Technicians reach the pivots of a massage chair's hood through a round opening in each cheek, which must otherwise be closed by something that comes off without unscrewing. The opening is 70.2 mm across, its edge continues inward as a collar that ends 8 mm below the cheek's outer face, and the flat round it reaches 108 mm from the axis. Three wells for the cheek's screws, 14.5 mm across, open in this flat at 58 mm from the axis, and must be covered too. It swings with the hood, is seen at eye level beside the sitter's head, and is needed 6,000 times a year.

Since it must come off by prising, the cap snaps in. ABS is springy enough for that, moulds with a good face and takes paint.

The disc is 212 mm across and 3 mm thick, and covers nearly the whole flat. Its underside rises by 0.8 mm towards the rim, so it seats near the middle. A short spigot of 70 mm centres it in the opening.

Two tongues, 12 mm wide, reach through the collar and hook behind its end. Each barb has to bend in by 0.7 mm over about 9.3 mm of length. At 1.6 mm thickness the strain is 1.5 × 1.6 × 0.7 / 9.3² = 1.9%, which ABS stands for occasional removal. The barbs are sloped on both sides, so that they also let go. The holding slope drops 0.8 mm over 1.4 mm of length, which is 30° to the pull, and would lock only if friction exceeded 1.4 / 0.8 = 1.75. Over 0.4 mm of length, at 63°, it would lock above 0.4 / 0.8 = 0.5, and ABS on ABS has 0.6 or more. The slope begins 0.1 mm inside the collar's end, so that the cap has little play. Two slides in the mould free the barbs.

The face has a shallow C-shaped groove.

The model, in OpenSCAD:

```openscad
// Hub cap.

$fn = 360;
eps = 0.01;

WALL = 3;  // moulded covers

CAP_R = 106;
CAP_SPIGOT = 35;
CAP_BARB = 12;
CAP_COLLAR = 8;

// A round-ended slot along an arc about the origin, counterclockwise from start.
module arc_slot(radius, start, sweep, width) {
    steps = ceil(sweep * $fn / 360);
    angles = [for (i = [0 : steps]) start + sweep * i / steps];
    polygon([
        for (a = angles) (radius + width / 2) * [cos(a), sin(a)],
        for (i = [steps : -1 : 0]) (radius - width / 2) * [cos(angles[i]), sin(angles[i])]
    ]);
    for (a = [start, start + sweep])
        rotate(a) translate([radius, 0]) circle(d = width, $fn = 96);
}

// A turned piece about z, from corners [radius, z].
module revolved(profile) {
    rotate_extrude() polygon(profile);
}

module tongues() {
    r = CAP_SPIGOT;
    hook = 0.1 - CAP_COLLAR;  // the holding slope begins just inside the collar's end
    // their holding slope, 30 degrees to the pull, lets go when the cap is prised
    intersection() {
        revolved([
            [r - 1.6, 1], [r - 1.6, 0], [r - 1.2, hook - 4], [r - 0.4, hook - 4],
            [r + 0.8, hook - 1.8], [r + 0.8, hook - 1.4], [r, hook], [r, 1]
        ]);
        cube([3 * r, CAP_BARB, 40], center = true);
    }
}

// The locating ring, open on both sides around the tongues.
module spigot() {
    r = CAP_SPIGOT;
    difference() {
        revolved([
            [r - 1.6, 1], [r - 1.6, 0], [r - 1.5, -WALL],
            [r - 0.3, -WALL], [r, 0], [r, 1]
        ]);
        cube([3 * r, CAP_BARB + 4, 4 * WALL], center = true);
    }
}

module hub_cap() {
    difference() {
        revolved([
            [0, 0], [CAP_SPIGOT, 0], [CAP_R, 0.8], [CAP_R - 0.1, WALL - 0.6],
            [CAP_R - 1.5, WALL], [0, WALL]
        ]);
        // the C-shaped groove in the face
        translate([0, 0, WALL - 0.7])
            linear_extrude(0.7 + eps) arc_slot(94, -40, 260, 5);
    }
    spigot();
    tongues();
}

hub_cap();
```
